We need the piece that ties a floor-standing robot to a concrete hall floor. Take the robot's swing axis as the datum.

The robot's cast base has a round foot 710 mm across. Eight M20 screws hold it, on a 626 mm circle, 7 degrees to either side of each diagonal. Their heads are on top, and they reach 34 mm below the foot's underside. Two locating pins with 12 mm shanks, 30 mm long, sit on the same circle at -45 and 135 degrees.

The worst load is a crash into the arm's end stop, which tips the base with 62 kN m in any direction. The floor takes M20 anchors, at up to 20 kN pull each. The hall is dry. Stay within 1,300 mm square. We build 100 a year.

The plate must spread 62 kN m over anchors good for 20 kN each. I make it 1,200 mm square with twelve 24 mm anchor holes round the edge at 370 mm pitch. The outer four lie 1,155 mm from the opposite edge, so each pulls 62 / (4 x 1.155) = 13 kN. If the base tips diagonally, a corner anchor 0.785 m from the middle takes at most 62 x 0.785 / 2.6 = 19 kN, where 2.6 m² is the sum of the anchors' squared distances from the tipping axis.

That pull bends the plate most at the foot's screws, which alone lift it. The nearest two are 308 mm inside the anchors, and their holes leave 1,160 mm of width: 54 kN x 308 mm over 1,160 x 40² / 6 gives 54 MPa. Bending would allow a thinner plate. The 40 mm comes from the screws, which reach 34 mm deep and are tapped straight through, so no nuts sit under the plate.

S235 of this thickness is flame-cut, then drilled, tapped and reamed. The two 12 mm pin holes go right through, so a pin can be driven out. The corners are cut off by 20 mm.

CAD program (FreeCAD, mm):

```python
"""Floor plate."""

import FreeCAD as App
import Part
from FreeCAD import Vector
from math import cos, radians, sin

PLATE_SIDE, PLATE_THICK, PLATE_CORNER, ANCHOR_PITCH, ANCHOR_HOLE = 1200, 40, 20, 370, 24
PINS = {8: (9, 6, 11), 16: (24, 12, 30)}  # locating pins: length of the head, diameter and length of the shank
FOOT_CIRCLE = 626
FOOT_SPREAD = 7


def polar(r, angle):
    return r * cos(radians(angle)), r * sin(radians(angle))


def circle_of(d, count, start=0):
    return [polar(d / 2, start + 360 * k / count) for k in range(count)]


def grid(xs, ys):
    return [(x, y) for x in xs for y in ys]


def machine(part, cuts):
    """Takes holes out of the part."""
    tools = [Part.makeCylinder(d / 2, PLATE_THICK, Vector(x, y, 0)) for spots, d in cuts for x, y in spots]
    return part.cut(tools)


FOOT_BOLTS = [polar(FOOT_CIRCLE / 2, bay + side * FOOT_SPREAD) for bay in range(45, 360, 90) for side in (-1, 1)]
FOOT_DOWELS = circle_of(FOOT_CIRCLE, 2, -45)
ANCHOR_LINE = [ANCHOR_PITCH * (k - 1.5) for k in range(4)]
ANCHORS = [(x, y) for x, y in grid(ANCHOR_LINE, ANCHOR_LINE) if max(abs(x), abs(y)) > ANCHOR_PITCH]
FLOOR_PLATE_CUTS = [(ANCHORS, ANCHOR_HOLE), (FOOT_BOLTS, 20), (FOOT_DOWELS, PINS[16][1])]

a = PLATE_SIDE / 2
b = a - PLATE_CORNER
corners = [(a, -b), (a, b), (b, a), (-b, a), (-a, b), (-a, -b), (-b, -a), (b, -a)]
outline = Part.makePolygon([Vector(x, y, 0) for x, y in corners + corners[:1]])
floor_plate = Part.Face(outline).extrude(Vector(0, 0, PLATE_THICK))
floor_plate = machine(floor_plate, FLOOR_PLATE_CUTS)

result = floor_plate
Part.show(result)
```
